Design the larger wheel of a 4:1 spur pair. The same wheel serves in two successive stages of a small robot's drive, four to a robot and 20 a year.

- It meshes with a 14-tooth metal pinion: module 0.5, 20 degrees, profile shifted out by 0.3 module, at 17.5 mm centres. The pinions are 5 and 5.6 mm wide.
- It sits on a steel shaft with a knurled seat, 5.06 mm over the knurl. The shorter of the two seats is 4.5 mm long.
- The motor gives 7 mN m rated and 21 mN m at its current limit. The second of the two wheels sees this times 16.
- The faster wheel turns at 2,080 rpm.
- It runs greased in a closed case, in a round room of 32 mm diameter.
- People with dementia stand beside the robot, so it should run quietly.

Four times 14 teeth makes 56, and at module 0.5 the pair then fits 17.5 mm centres exactly. The pinion is shifted out by 0.3 module, so this wheel is shifted in by the same amount. Its tip diameter is 28.7 mm, which leaves 1.65 mm to the case all round.

The slower wheel sets the strength: 21 mN m x 16 = 336 N mm, or 24 N at the 14 mm pitch radius. With a 4.5 mm face and a form factor of about 0.4, that is 27 MPa at the tooth root for a moment, and 9 MPa at rated torque. Acetal takes this and runs quietly against metal.

The face is as wide as the shorter seat, and narrower than both pinions. The bore is reamed to 5.0 mm, so the 5.06 mm knurl bites into it and no key is needed. The blank is a plain turned disc, and hobbing needs no mould.

CAD program (build123d, mm):

```python
"""Gear wheel."""

import math
from build123d import *

LEAD_IN = 0.3
FINE = 0.5
SHIFT = 0.3
BACKLASH = 0.08
Z_WHEEL = 56
WHEEL_FACE = 4.5
GEAR_BORE = 5
UP = (Align.CENTER, Align.CENTER, Align.MIN)


def teeth(module, count, shift, z):
    """A gear's outline at height z, 20 degrees, with a tooth on +x."""
    # The flanks are hobbed as involutes and drawn as arcs
    pressure, pitch = math.radians(20), module * count / 2
    base, tip, root = pitch * math.cos(pressure), pitch + module * (1 + shift), pitch - module * (1.25 - shift)
    involute = lambda r: math.tan(math.acos(min(base / r, 1))) - math.acos(min(base / r, 1))
    half = lambda r: (module * (math.pi / 2 + 2 * shift * math.tan(pressure)) - BACKLASH) / (2 * pitch) + involute(pitch) - involute(r)
    at = lambda r, k, side: Vector(r, 0).rotate(Axis.Z, math.degrees(k * math.tau / count + side * half(r)))
    with BuildSketch(Plane.XY.offset(z)) as sketch:
        with BuildLine():
            for k in range(count):
                for side in (-1, 1):
                    ThreePointArc(*(at(r, k, side) for r in (root, pitch + module * shift, tip)))
                Line(at(tip, k, -1), at(tip, k, 1))
                Line(at(root, k, 1), at(root, k + 1, -1))
        make_face()
    return sketch.sketch


module = FINE
count = Z_WHEEL
shift = -SHIFT
face = WHEEL_FACE
bore = GEAR_BORE

with BuildPart() as wheel:
    extrude(teeth(module, count, shift, 0), face, dir=(0, 0, 1))
    Cylinder(bore / 2, face, align=UP, mode=Mode.SUBTRACT)
    chamfer([e for e in wheel.edges().filter_by(GeomType.CIRCLE) if e.is_closed], LEAD_IN)

result = wheel.part
```
